A lamp shines through a dark window in the nose of a small drone, and this part is that window. It fills a slot 44.8 x 3.9 mm with round ends, half in the upper and half in the lower shell, whose walls are 1.15 mm thick at the seam. Inside, the lower wall leans with the skin; the upper one is upright there, and so thickens to 1.5 mm at the slot's top edge. Take the slot's centre on the outer skin as datum: the skin has a 50 mm radius there, sweeps back at 12.7° on both sides, turns into 8 mm corners from 19.4 mm out, and leans forward by 0.18 mm per mm of height. Two ribs inside the lower shell, 1.2 mm thick and as high as the slot's middle, stand 13.5 mm either side of centre, with their front edges 4.75 mm behind the datum. The strip is set in before the shells close, and must not fall out or be pushed in. 100,000 are needed a year.

The strip must pass light and look like a continuation of the skin, so I mould it in tinted polycarbonate in a polished tool. Its face follows the nose's curve and lean, with 0.05 to 0.16 mm of room round it in the slot.

It needs no glue or screw. Behind the shell walls a flange 38 mm long, 5.3 mm high and 0.9 mm thick reaches past the slot above and below, so the strip can't come out forwards once the shells are closed. With a thickness of 1 mm the flange's lower edge would cut 0.03 mm into the lower wall, which leans back under the slot; with 0.9 mm it is 0.07 mm clear. The body is 2.6 mm deep at mid-height. That brings its back to within about 0.15 mm of the two ribs, which stop it from being pushed in. The back is upright although the face leans, so that it lies along the upright ribs. The mould opens straight along the craft. Without draft the strip's edges would drag in the polished tool, so they have 1°, narrowing toward the face. The middle of the curved nose lies furthest forward, so the gap at the face grows from 0.08 mm at the strip's ends to 0.16 mm there. The gate sits at one end, at the back edge, where its scar lies behind the shell wall and not in that gap.

The part in FreeCAD (millimetres):

```python
"""Nose strip, in the craft's coordinates: z is up and the nose points to -y. The slot's centre on the outer skin lies at (0, -68.55, 44.4)."""

import math
import FreeCAD as App
import Part
from FreeCAD import Vector

DRAFT = 0.8
SEAM = 44.4  # shell seam round the nose
NOSE_LEAN = 0.18  # the nose overhangs by this much a millimetre of height
NOSE_PLAN = [(0, -69.8, 50), (24.9, -64.2, 8), (28.1, -39, 120), (28.1, -15, 3), (17.5, -5, 1.5)]
STRIP_LENGTH, STRIP_HEIGHT, STRIP_DEPTH = 44.8, 3.9, 2.6
FLANGE = 0.9  # its thickness, which keeps it clear of the leaning lower wall
EDGE_DRAFT, EDGE_BACK = 1, 59.5  # the edges narrow toward the face from y = -59.5, behind the strip, where they would fill the slot


def tan(degrees):
    return math.tan(math.radians(degrees))


def both(half):
    """A whole plan from its +x half."""
    return [*half, *((-x, *rest) for x, *rest in reversed(half) if x)]


def outline(corners, z, inset=0):
    """The wire at height z round corners (x, y, radius), listed anticlockwise, with its edges moved in by inset."""
    spots = [Vector(x, y, z) for x, y, r in corners]
    ends = []
    for k, corner in enumerate(corners):
        a = (spots[k] - spots[k - 1]).normalize()
        b = (spots[(k + 1) % len(spots)] - spots[k]).normalize()
        turn = math.atan2(a.cross(b).z, a.dot(b))
        inward = Vector(0, 0, 1).cross(a + b).normalize()
        spot = spots[k] + inward * (inset / math.cos(turn / 2))
        r = max(corner[2] - inset, 0.2)
        run = r * math.tan(turn / 2)
        ends.append((spot - a * run, spot + inward * (r / math.cos(turn / 2) - r), spot + b * run))
    edges = []
    for here, after in zip(ends, ends[1:] + ends[:1]):
        edges.append(Part.Arc(*here).toShape())
        edges.append(Part.LineSegment(here[-1], after[0]).toShape())
    return Part.Wire(edges)


def slab(corners, z0, z1, inset=0):
    """That outline at z0, drawn out to z1."""
    return Part.Face(outline(corners, z0, inset)).extrude(Vector(0, 0, z1 - z0))


def nose_plan(z):
    """The nose's outline at a height: its front leans forward, its sides have draft from the seam."""
    lean, side = NOSE_LEAN * (z - SEAM), abs(z - SEAM) * tan(DRAFT)
    return both([(x - side * bool(x), y - lean if y < -50 else y - side * (y > -20), r) for x, y, r in NOSE_PLAN])


def nose(z0, z1):
    return Part.makeLoft([outline(nose_plan(z), z) for z in (z0, z1)], True, True)


def strip_block(half, high, round_ends=False):
    """A block about the slot's middle, with these half sizes at its back, that narrows toward the face by the edges' draft."""
    back, front = -EDGE_BACK, -72
    narrowing = (back - front) * tan(EDGE_DRAFT)
    front_high = high - narrowing
    if round_ends:
        back_half = front_half = half - high
    else:
        back_half, front_half = half, half - narrowing
    block = Part.makeWedge(
        -front_half, front, SEAM - front_high, SEAM - high, -back_half,
        front_half, back, SEAM + front_high, SEAM + high, back_half,
    )
    if not round_ends:
        return block
    # half a cone at each end
    cones = []
    for side in (-1, 1):
        x = side * back_half
        profile = Part.Face(Part.makePolygon([
            Vector(x, back, SEAM),
            Vector(x, back, SEAM + high),
            Vector(x, front, SEAM + front_high),
            Vector(x, front, SEAM),
            Vector(x, back, SEAM),
        ]))
        cones.append(profile.revolve(Vector(x, 0, SEAM), Vector(0, side, 0), 180))
    return block.multiFuse(cones).removeSplitter()


skin = nose(SEAM - 4, SEAM + 4)
core = slab(nose_plan(SEAM), SEAM - 5, SEAM + 5, STRIP_DEPTH)
flange = slab(nose_plan(SEAM), SEAM - 5, SEAM + 5, STRIP_DEPTH - FLANGE).common(strip_block(19, STRIP_HEIGHT / 2 + 0.8))
strip = skin.common(strip_block(STRIP_LENGTH / 2, STRIP_HEIGHT / 2, round_ends=True))
strip = strip.fuse(flange).cut(core).removeSplitter()

result = strip
Part.show(result)
```
